When a centrifuge's lid closes, two steel strikes pass through holes in the deck to the lock below. Each hole needs a liner that covers its edge and narrows the gap. Sizes in mm.

- The hole is 42 front to rear and 20 across, with corners of radius 5. The deck is 2 thick, with 0.08 of paint on each face.
- The strike is an upright tab, 28 front to rear and 3 thick, centred in the hole when the lid is shut. The lid turns about a hinge 492 behind it, so the strike's lower end enters 1.7 too far forward.
- The lid's underside stops 8 above the deck and can be pressed 1.5 lower.
- The lock's hook comes within 6 of the deck's underside.
- The deck is wiped with 70% ethanol, and a film of liquid should not run in.
- It is fitted by hand from above.
- Two per machine, 2,000 a year.

The liner has to snap into painted sheet and let a steel tab brush past without harm, so it is compression-moulded in EPDM, which stands ethanol.

Its mouth is 34 x 7 mm. That leaves the 28 x 3 mm strike 3 mm at each end and 2 mm at each side. The strike enters 1.7 mm forward, so 1.3 mm remains there at the tightest moment.

A flange 2.5 mm high covers the hole's edge by 4 mm all round. It lifts the mouth above the deck, so a film of liquid stays outside, and it still clears the pressed-down lid by 4 mm.

Below, a barb stands 0.7 mm proud of the hole on each side. Its end tapers to 41.1 x 19.1 mm, smaller than the hole, so it finds its own way in. The neck wall is only 2 mm thick and folds inward as the barb passes. The groove is 2 mm wide and grips the slightly thicker painted deck. The barb also strips from the mould without a slide.

CAD program (CadQuery, mm):

```python
"""Latch bezel."""

import cadquery as cq

SHEET = 2
BEZEL = (42, 20)
size = BEZEL
corner = 5
mouth = (34, 7)
mouth_corner = 2


def rounded(width, height, radius):
    return cq.Sketch().rect(width, height).vertices().fillet(radius)


flange = (
    cq.Workplane("XY")
    .placeSketch(rounded(size[0] + 8, size[1] + 8, corner + 4))
    .extrude(2.5)
    .faces(">Z")
    .edges()
    .fillet(1.5)
)
neck = cq.Workplane("XY").placeSketch(rounded(*size, corner)).extrude(-SHEET)
snap = (
    cq.Workplane("XY", origin=(0, 0, -SHEET))
    .placeSketch(rounded(size[0] + 1.4, size[1] + 1.4, corner + 0.7))
    .extrude(-2, taper=30)
)
cavity = (
    cq.Workplane("XY")
    .placeSketch(rounded(size[0] - 4, size[1] - 4, corner - 2))
    .extrude(-5)
)
opening = cq.Workplane("XY").placeSketch(rounded(*mouth, mouth_corner)).extrude(3)

liner = flange.union(neck).union(snap).cut(cavity).cut(opening)

result = liner
```
